A gripper picks up dusty, uneven cartons with 45 of these cups, so 22,500 are needed a year. Heights are from the lip, along the cup's axis.

- The cup hangs from a rigid floor, 4 mm thick, with its underside at 43 mm. It plugs into a 12 mm hole with a 0.6 mm chamfer, and one person must be able to swap it by hand.
- It holds a flow restrictor, 7.3 mm across and 15.5 mm long, between heights of 33 and 48.5 mm. The restrictor goes in from the top and may not work loose.
- It holds a round filter, 34 mm across and 2 mm thick, at 12.5 mm.
- Neighbouring cups stand 50 mm away.
- It carries 9.2 N at −0.25 bar, gives way by at least 10 mm and follows a tilted surface.
- Air must still flow when the cup is pressed flat on the load.

Giving way by 10 mm and following a tilt calls for bellows, and silicone stays soft enough to seal on board. At this number a mould with a central core is the plain choice; the cup stretches off the core.

The lip is 41 mm across, which leaves 9 mm to the next cup. Inside its land, −0.25 bar gives about 30 N, three times the load. The bellows' cones have walls of 1.7 to 1.9 mm, thicker at the neck; at about 2 mm each when pressed flat, they let the filter rise 13.5 mm. The lip's cone thins towards its edge so that it bends to the surface. Twelve short ribs under it keep a path for air and stop the load sliding.

The lowest fold pinches the filter's edge. The stem is 12.5 mm for the 12 mm hole, and its 13.4 mm bead has a 15° lead-in cone. The restrictor's bore is 0.4 mm tight, with a 0.5 mm lip above it.

CAD program (CadQuery, mm):

```python
"""Suction cup."""

import math
import cadquery as cq

PLATE_FLOOR = 4
CUP_H, LIP_D, THROAT_D = 43, 41, 18  # lip to plate; it is 47 up to the seat of the bead
FOLD_1, FOLD_2, FOLD_APEX, FOLD_WALL = 12.5, 26, 21.4, 3.3
LIP_RIBS, LIP_RIB_R, LIP_RIB, LIP_LAND = 12, 14, (3.4, 1.3, 1.2), 0.8
CREST_R, CREASE_R = 1.4, 0.6
NECK_Z, NECK_D, NECK_BORE, NECK_FLOOR = 33, 19, 5, 1
STEM_D = 12.5
BEAD_D = 13.4
BEAD_LAND = 0.5
BEAD_H = 5
BEAD_ANGLE = 15
RESTRICTOR_D = 7.3
RESTRICTOR_L = 15.5
RESTRICTOR_GRIP, KEEPER = 0.4, 0.5  # the stem's interference, and its lip over the restrictor


def contour(*points):
    """Half section in XZ through (radius, z) or (radius, z, corner radius)."""
    outline = [p[:2] for p in points]
    half = cq.Sketch().polygon(outline + outline[:1])
    for r, z, corner in (p for p in points if len(p) == 3):
        half = half.reset().vertices(cq.selectors.NearestToPointSelector((r, z, 0))).fillet(corner)
    return half.reset()


lip, throat, bore = LIP_D / 2, THROAT_D / 2 - 0.6, (RESTRICTOR_D - RESTRICTOR_GRIP) / 2
waist_1, waist_2, seat = FOLD_1 / 2 + 0.3, (FOLD_1 + FOLD_2) / 2, CUP_H + PLATE_FLOOR
tip, lid = BEAD_D / 2 - (BEAD_H - BEAD_LAND) * math.tan(math.radians(BEAD_ANGLE)), NECK_Z + RESTRICTOR_L
cup = cq.Workplane("XZ").placeSketch(contour(
    (lip - LIP_LAND, 0), (lip, 0), (lip, 0.5),
    (throat + FOLD_WALL, waist_1, 0.8), (FOLD_APEX, FOLD_1, CREST_R), (throat + FOLD_WALL, waist_2, 0.8), (FOLD_APEX, FOLD_2, CREST_R),
    (NECK_D / 2, NECK_Z + 2, 2), (NECK_D / 2, CUP_H, 0.8), (STEM_D / 2, CUP_H), (STEM_D / 2, seat),
    (BEAD_D / 2, seat), (BEAD_D / 2, seat + BEAD_LAND), (tip, seat + BEAD_H), (bore + 0.4, seat + BEAD_H),
    (bore - KEEPER, lid + KEEPER), (bore - KEEPER, lid), (bore, lid), (bore, NECK_Z), (NECK_BORE / 2, NECK_Z),
    (NECK_BORE / 2, NECK_Z - NECK_FLOOR), (NECK_D / 2 - 1.5, NECK_Z - KEEPER), (FOLD_APEX - FOLD_WALL, FOLD_2, CREASE_R), (throat, waist_2, CREST_R),
    (FOLD_APEX - FOLD_WALL, FOLD_1, CREASE_R), (throat, waist_1, CREST_R),
)).revolve(360, (0, 0, 0), (0, 1, 0))

# Ribs under the lip keep a way for the air and stop the load sliding.
slope = math.atan2(waist_1, lip - LIP_LAND - throat)
rib = (
    cq.Workplane("XY")
    .box(*LIP_RIB)
    .rotate((0, 0, 0), (0, 1, 0), math.degrees(slope))
    .translate((LIP_RIB_R, 0, (lip - LIP_LAND - LIP_RIB_R) * math.tan(slope)))
)
ribs = cq.Workplane("XY").polarArray(0, 0, 360, LIP_RIBS).eachpoint(lambda loc: rib.val().moved(loc))

result = cup.union(ribs)
```
